This flap keeps light out of a measuring chamber and is pushed open by the drawer behind it. From the middle of its horizontal hinge axis, two knuckles offer flat faces 5 mm outward with M3 threads at 62 mm to each side, at axis height. A felt ring in the same plane, 136 mm wide and 9 to 45 mm above the axis, surrounds the opening. The drawer's plastic runners meet the flap 16 mm above the axis, 52 mm to each side, against a spring of 15 to 41 N mm. The doorway round it narrows from 159 to 157.6 mm and ends 55 mm above the axis; outside, a floor lies 7 mm below the axis at 11.5 mm out and rises 0.09 mm per mm. With the power off a user must open it by fingernail; 800 are made yearly.

Knuckles and felt lie in one plane, so a flat plate will do. I laser-cut it from 1.5 mm 5052 and anodise it black, as its inner face looks into the chamber.

At 156 × 60 mm it overlaps the felt by 10 mm at each side and 9 mm at the top, which makes a long path for stray light. It leaves at least 0.8 mm at each side of the doorway and 1 mm above.

The height also settles how it opens. The top edge is 54 mm above the axis, so the runners hold the flap at about 68°, with that edge riding on their undersides. Pushed by hand to 86°, the edge still clears the rising floor by about 0.4 mm; a taller flap would strike it sooner.

A notch 16 mm long and 1 mm deep in the top edge takes a fingernail. Two 3.4 mm holes take the knuckle screws. The lower edge ends 6 mm below the axis, which gives the screws' heads a full seat.

CAD program (CadQuery, mm):

```python
"""Door."""

import cadquery as cq

DOORWAY_W = 158
MID_Y = 126  # middle of doorway
DOOR_X, DOOR_T, DOOR_Z = 424.5, 1.5, (67, 127)
HINGE = (419.5, MID_Y, 73)
DOOR_SCREW_Y = 62

x, low, high = DOOR_X - HINGE[0], DOOR_Z[0] - HINGE[2], DOOR_Z[1] - HINGE[2]
y = DOORWAY_W / 2 - 1

door = (
    cq.Workplane("YZ", origin=(x, 0, low))
    .box(2 * y, high - low, DOOR_T, centered=(True, False, False))
    .edges("|X")
    .fillet(2)
)

# nail groove
groove = (
    cq.Workplane("YZ", origin=(x, 8 - y, high - 1))
    .box(16, 3, DOOR_T, centered=False)
    .edges("|X and <Z")
    .fillet(1)
)

holes = (
    cq.Workplane("YZ", origin=(x, 0, 0))
    .pushPoints([(-DOOR_SCREW_Y, 0), (DOOR_SCREW_Y, 0)])
    .circle(3.4 / 2)
    .extrude(DOOR_T)
)

result = door.cut(groove).cut(holes)
```
